- Closes the open cable channel in the back of a robot's camera mast and joins the mast to the sloping tail. Datum: floor, midway between the wheels; x left, y rear, z up, mm.
- Mast: 44 wide, leaning 40° forward. Its back face starts at y = 134 on the mast's top, z = 534. Two M3 threads in that face at x = ±15.5, z = 470. Behind y = 108 the top is stepped down by 3.
- Roof below, on the centre line (y, z): (160, 429), (215, 405), (275, 377), (340, 346). It is open round the mast, 46 wide from y = 159 to 265. What lies under it stands rain.
- Emergency stop button at (0, 285) on a 38 mm boss, its top at z = 409. A hand must be able to strike it from above.
- Cameras swing over the mast, so nothing may rise above z = 534.
- The cameras' pan post is screwed to the mast's top after the cover is on. Its round flange, 68 mm across and centred on (0, 80), has its underside at z = 534.
- No load but wind and hands. Full sun and rain.
- 60 a year.

The cover is a hood that straddles the mast. Its inside is 44.6 mm wide, 0.3 mm clear on each side, and the skin is mostly about 3 mm. Its top lies in the mast's step and ends at z = 533.5, out of the cameras' way and 0.5 mm below the pan post's flange.

From there the back runs down at 45° to a heel at y = 330. That slope also suits the process. The cover is printed in ASA with its top on the bed, and a 45° wall needs little support. Paint follows.

The lower edge follows the roof with a 0.6 mm gap, so the painted parts don't rub. Only the last 15 mm or so before the heel run level, at z = 358, and there the gap opens to more than 7 mm. Towards the heel the cover widens from 51 to 62 mm, which leaves a cheek on each side of a 40 mm opening for the stop button. The opening clears the boss by 1 mm and runs out at the rear, so nothing covers the button. In front of the button the hood's inside stays open, about 45 mm wide and 37 mm high. The button passes through there when the cover is slid on from behind, but driven rain can too: the cover sheds rain and doesn't seal the channel.

Two M3 screws hold it, sunk in 7 mm holes on 4 mm of plastic.

That 0.5 mm is there because the flange reaches 5 mm over the top, and up to 19 mm over the sides. If the cover ended flush with the mast at z = 534, there would be no gap, and paint or a slightly thick print would hold the flange off the mast. The lower face leaves 2.5 mm of plastic in the step.

The model, in CadQuery:

```python
"""Mast cover."""

import math
import cadquery as cq

CLEAR = {2.5: 2.9, 3: 3.4, 4: 4.5, 5: 5.5, 6: 6.6}
DECK_Z = 347
DECK_T = 4
DECK_TOP = DECK_Z + DECK_T
WALL, SEAM, BELT_Z = 3, 0.6, 266
PEAK_Y = 160
BODY_ROWS = [
    (PEAK_Y, 429, 50, 429, 88, 402, 141, 155, 10), (215, 405, 52, 403, 100, 378, 138, 142, 11),
    (275, 377, 56, 374, 116, 354, 134, 135, 9), (340, 346, 60, 344, 128, 332, 131, 131, 4),
]
STOP_Y = 285
STOP_BOSS = 38
MAST_LEAN = 40
MAST_TOP = 534
MAST_W = 44
MAST_BACK = 134
COLLAR_Z = 496
MAST_STEP = 108
COVER_SCREWS, COVER_SEAT = (15.5, 470), 4  # x and z on the back of the mast
COVER_FRONT, COVER_BACK, COVER_HEEL, COVER_FLARE = 86, 154, (330, 358), (190, 31)
COVER_DROP = 0.5  # below the mast's top, so that the pan post's flange seats on the mast alone
REACH = 200  # beyond the widest place of the body


def both_sides(half):
    """The corners of the left half, followed by their mirror images."""
    return [*half, *[(-x, y) for x, y in reversed(half) if x]]


def inset(points, by):
    """The corners of an anticlockwise outline, open at its ends, moved inward."""
    corners = [cq.Vector(*p) for p in points]
    normals = [cq.Vector(0, 0, 1).cross(b - a).normalized() for a, b in zip(corners, corners[1:])]
    out = []
    for corner, n0, n1 in zip(corners, normals[:1] + normals, normals + normals[-1:]):
        moved = corner + (n0 + n1) * (by / (1 + n0.dot(n1)))
        out.append((moved.x, moved.y))
    return out


def body_section(row, depth):
    """The body's outline across one row, so far under the skin: crown, ridge, bevel, shoulder and flank."""
    y, crown, ridge_x, ridge_z, shoulder_x, shoulder_z, bulge, belt, blend = row
    foot = BELT_Z - 12 - depth
    half = [(belt, foot), (bulge, (shoulder_z + BELT_Z) / 2), (shoulder_x, shoulder_z), (ridge_x, ridge_z), (0, 2 * crown - ridge_z)]
    p = [cq.Vector(x, y, z) for x, z in inset(both_sides(half), depth)]

    def toward(k, j):
        return p[k] + (p[j] - p[k]).normalized() * blend

    right = [
        [p[0], p[1], toward(2, 1)],
        [toward(2, 1), p[2], toward(2, 3)],
        [toward(2, 3), toward(3, 2)],
        [toward(3, 2), p[3], toward(3, 4)],
    ]
    left = [[cq.Vector(-q.x, y, q.z) for q in reversed(c)] for c in reversed(right)]
    curves = [*right, [toward(3, 4), p[4], toward(5, 4)], *left, [p[8], p[0]]]
    return cq.Wire.assembleEdges([cq.Edge.makeBezier(c) for c in curves])


def lean(y, z):
    """Where a line of the mast that starts at y on its top has got to at z."""
    return y + (MAST_TOP - z) * math.tan(math.radians(MAST_LEAN)), z


half, (heel_y, heel_z), (flare_y, flare_x) = MAST_W / 2 + 0.3, COVER_HEEL, COVER_FLARE
side = [(COVER_FRONT, MAST_TOP), (COVER_BACK, MAST_TOP), (heel_y, heel_z), lean(COVER_FRONT, heel_z)]
room = [(COVER_FRONT - 10, MAST_TOP - WALL), (COVER_BACK - 1.5, MAST_TOP - WALL), (heel_y - 2, heel_z - 2), lean(COVER_FRONT - 10, heel_z - 2)]
plan = [(half + WALL, 0), (half + WALL, flare_y - 4), (flare_x, flare_y + 4), (flare_x, heel_y)]

# the back of the mast, at the height of the cover's screws
screw_x, screw_z = COVER_SCREWS
screw_places = [(screw_x, 0), (-screw_x, 0)]
angle = math.radians(MAST_LEAN)
mast_back = cq.Workplane(
    cq.Plane(origin=(0, *lean(MAST_BACK, screw_z)), xDir=(1, 0, 0), normal=(0, math.cos(angle), math.sin(angle)))
)
bosses = mast_back.pushPoints(screw_places).rect(15, 12).extrude(40)

hollow = cq.Workplane("YZ").polyline(room).close().extrude(half, both=True).cut(bosses)
upright = (
    cq.Workplane("XY", origin=(0, 0, DECK_TOP))
    .polyline(both_sides(plan))
    .close()
    .extrude(MAST_TOP - COVER_DROP - DECK_TOP)
)
collar = cq.Workplane("XY", origin=(0, 0, COLLAR_Z)).box(
    2 * half, MAST_STEP + SEAM, MAST_TOP - COLLAR_Z, centered=(True, False, False)
)
body = cq.Solid.makeLoft([body_section(row, -SEAM) for row in BODY_ROWS])
stop_window = (
    cq.Workplane("XY", origin=(0, STOP_Y + STOP_BOSS, DECK_TOP))
    .rect(STOP_BOSS + 2, 3 * STOP_BOSS + 2)
    .extrude(MAST_TOP - DECK_TOP)
    .edges("|Z")
    .fillet(12)
)

cover = (
    cq.Workplane("YZ")
    .polyline(side)
    .close()
    .extrude(REACH, both=True)
    .cut(hollow)
    .intersect(upright)
    .cut(collar)
    .cut(cq.Workplane(obj=body))
    .cut(stop_window)  # open over the stop button
    .copyWorkplane(mast_back.workplane(offset=40))
    .pushPoints(screw_places)
    .cboreHole(CLEAR[3], 7, 40 - COVER_SEAT, 40)
)

result = cover
```
